A drive unit pushes a lifting arm through this upright plate. Datum: centre line and lower edge, seen from behind.
- Drive plate: 160 x 128 mm, lower edge at height 129, M8 at ±64 mm, heights 171 and 243. It slides 1.5 mm each way before clamping. Peaks: 4.1 kN up or down, 1.6 kN sideways, 1.4 kN axially.
- Passing through: a 46 mm pinion at height 207 and a 42 mm wheel at height 152, both near the centre line. They enter 5 mm further left, to clear the arm's rack.
- Side plates: 192 mm apart, 281 mm high; 6 mm pins at 64 and 228, M6 from the right at 40, 112 and 256.
- Left inner corner: a bar with M6 threads, 19 mm from the edge, at 146, 182, 218 and 254, reached from behind, partly under the drive plate.
- Grease pipes of 6 mm, 86.5 mm left, at 99.5 and 200.5.
- Base: M6 at ±75 mm. Top frame: M5 at −50 and 70 mm.
- 200 a year, dry hall.

In running, the arm's weight pushes the drive down, so a ledge takes that direction, and the friction of four M8 is left for the upward peaks. I start from 15 mm S235 plate, laser-cut, and mill it to 12 mm from height 129 upward. The step left is a 3 mm ledge, on which the drive plate rests and slides. The opening interrupts it, but at least 88 mm still bears: 4,100 / (88 × 3) = 16 MPa.

The opening is 60 x 110 mm with 20 mm corners. It clears both wheels through the 1.5 mm of adjustment, and also as they enter 5 mm further left: the pinion then reaches 28.2 mm from the centre line, and the opening 32 mm.

Twelve millimetres gives the M8 threads 1.5 diameters. It also leaves at least 3 mm of steel on each side of the M6 threads in the edges. The corner bar's screws come from behind, so their 6 mm heads go into counterbores 6.5 mm deep, 0.5 mm below the drive plate's seat, with 5.5 mm of steel under them. Seat, ledge and edges are milled in one position.

The part in build123d (millimetres):

```python
"""Rear wall. z = 0 is the inner face. The drive plate's seat is milled down to a ledge, which the plate rests on."""

import math
from functools import cache
from build123d import *

PITCH = {4: 0.7, 5: 0.8, 6: 1, 8: 1.25, 16: 2}
CLEAR = {4: 4.5, 5: 5.5, 6: 6.6, 8: 9, 10: 11}
COUNTERBORE = {4: 8, 5: 9.5, 6: 11, 8: 15}
DRILL_POINT = 118
DOWEL_GRIP = 0.02  # the hole that holds a dowel is reamed so much under
RAM = 110
RAIL_BED = 10
BLOCK_L = 69
BLOCK_PORT = 21.5
BLOCK_LOW = 39
BLOCK_PITCH = 101
FRONT_BLOCKS = [BLOCK_LOW + k * BLOCK_PITCH for k in range(3)]
BACK = 101
BOX_W = 230
WALL_H = 281
CROSS_T = 15
REAR_T = 12
SIDE_T = 20
LAND = 1
SIDE_IN = BOX_W / 2 - SIDE_T
CROSS_W = 2 * (SIDE_IN + LAND)
REAR_LINE = BACK - REAR_T / 2
REAR_SCREW_ZS = (40, 112, 256)
EDGE_THREAD = 13
BAR_Z = 200
BAR_LINE = 19
BAR_CROSS_ZS = (-54, -18, 18, 54)
REAR_SEAT = 6.5
WALL_DOWEL = 6
WALL_DOWEL_L = 16
WALL_DOWEL_OUT = 6
WALL_DOWEL_ZS = (64, 228)
CROSS_SCREW_Y = 75
FOOT_THREAD = 15
FRAME_SCREW_YS = (-50, 70)
FRAME_THREAD = 11
AXIS_H = 207
PLATE_DOWN = 78
PLATE_SCREWS = (128, 72)
GEAR_WINDOW = (-2, -26, 60, 110, 20)  # centre, counted from the pinion's axis, then size and corner of the opening
ELBOW_H = 6
GREASE_LINE = RAM / 2 + RAIL_BED + BLOCK_PORT
GREASE_ZS = [z + (1 if z == BLOCK_LOW else -1) * (BLOCK_L / 2 + ELBOW_H) for z in FRONT_BLOCKS]  # the arm's guide blocks are greased at their lower ends, the lowest one at its upper end


def outline(points, radius=0, plane=Plane.XY):
    """A polygon, with its corners rounded if a radius is given."""
    with BuildSketch(plane) as sketch:
        Polygon(*points, align=None)
        if radius:
            fillet(sketch.vertices(), radius)
    return sketch.sketch


def corners(width, height, x=0, y=0):
    """The four points of a rectangular hole pattern."""
    return [(x + i * width / 2, y + j * height / 2) for i, j in ((-1, -1), (1, -1), (1, 1), (-1, 1))]


def point_length(d):
    return d / 2 / math.tan(math.radians(DRILL_POINT / 2))


@cache
def blind_hole(d, depth, core, drilled):
    """The room of a reamed or tapped blind hole, over its deeper drilled one."""
    with BuildPart() as room:
        revolve(outline([(0, 0), (0, -drilled - point_length(core)), (core / 2, -drilled), (core / 2, -depth), (d / 2, -depth), (d / 2, 0)], plane=Plane.XZ), Axis.Z)
    return room.part


def tapped(size, depth):
    return blind_hole(size, depth, size - PITCH[size], depth + 3 * PITCH[size])


def reamed(d, depth, beyond=1):
    return blind_hole(d, depth, round(d) - 0.2, depth + beyond)


DOWEL_IN = WALL_DOWEL_L - WALL_DOWEL_OUT + 1
DOWEL_BEYOND = 0.5
CROSS_RIM = corners(CROSS_W, WALL_H, 0, WALL_H / 2)
REAR_MIDDLE = REAR_LINE - BACK + REAR_T
CROSS_BAR_HOLES = [(BAR_LINE - CROSS_W / 2, BAR_Z + z) for z in BAR_CROSS_ZS]


def side_edges(heights, middle):
    """Places on both upright edges of a cross wall, looking out."""
    return [Location((s * CROSS_W / 2, y, middle), (0, s * 90, 0)) for s in (-1, 1) for y in heights]


def lower_edge(xs, middle):
    return [Location((x, 0, middle), (90, 0, 0)) for x in xs]


def upper_edge(xs, middle):
    return [Location((x, WALL_H, middle), (-90, 0, 0)) for x in xs]


def far_edge(heights, middle):
    return [place for place in side_edges(heights, middle) if place.position.X > 0]


def cross_wall(screw_zs, middle):
    """The plain wall with the holes in its edges, all but the top frame's; they lie at z = middle."""
    with BuildPart() as wall:
        extrude(outline(CROSS_RIM), CROSS_T)
        with Locations(*far_edge(screw_zs, middle)):
            add(tapped(6, EDGE_THREAD), mode=Mode.SUBTRACT)
        with Locations(*side_edges(WALL_DOWEL_ZS, middle)):
            add(reamed(WALL_DOWEL - DOWEL_GRIP, DOWEL_IN, DOWEL_BEYOND), mode=Mode.SUBTRACT)
        with Locations(*lower_edge((-CROSS_SCREW_Y, CROSS_SCREW_Y), middle)):
            add(tapped(6, FOOT_THREAD), mode=Mode.SUBTRACT)
    return wall.part


PLATE_HOLES = corners(*PLATE_SCREWS, 0, AXIS_H)
REAR_PIPES = [(-GREASE_LINE, z) for z in GREASE_ZS[1:]]
LEDGE_Z = AXIS_H - PLATE_DOWN

with BuildPart() as wall:
    add(cross_wall(REAR_SCREW_ZS, REAR_MIDDLE))
    with Locations((0, LEDGE_Z, REAR_T)):
        Box(CROSS_W, WALL_H, CROSS_T, align=(Align.CENTER, Align.MIN, Align.MIN), mode=Mode.SUBTRACT)
    with BuildSketch():
        with Locations((GEAR_WINDOW[0], AXIS_H + GEAR_WINDOW[1])):
            RectangleRounded(*GEAR_WINDOW[2:])
    extrude(amount=CROSS_T, mode=Mode.SUBTRACT)
    for d, places in ((8, PLATE_HOLES), (CLEAR[6], REAR_PIPES)):
        with Locations(*places):
            Hole(d / 2)
    with Locations(*[(x, y, REAR_T) for x, y in CROSS_BAR_HOLES]):
        CounterBoreHole(CLEAR[6] / 2, COUNTERBORE[6] / 2, REAR_SEAT)
    with Locations(*upper_edge(FRAME_SCREW_YS, REAR_MIDDLE)):
        add(tapped(5, FRAME_THREAD), mode=Mode.SUBTRACT)

result = wall.part
```
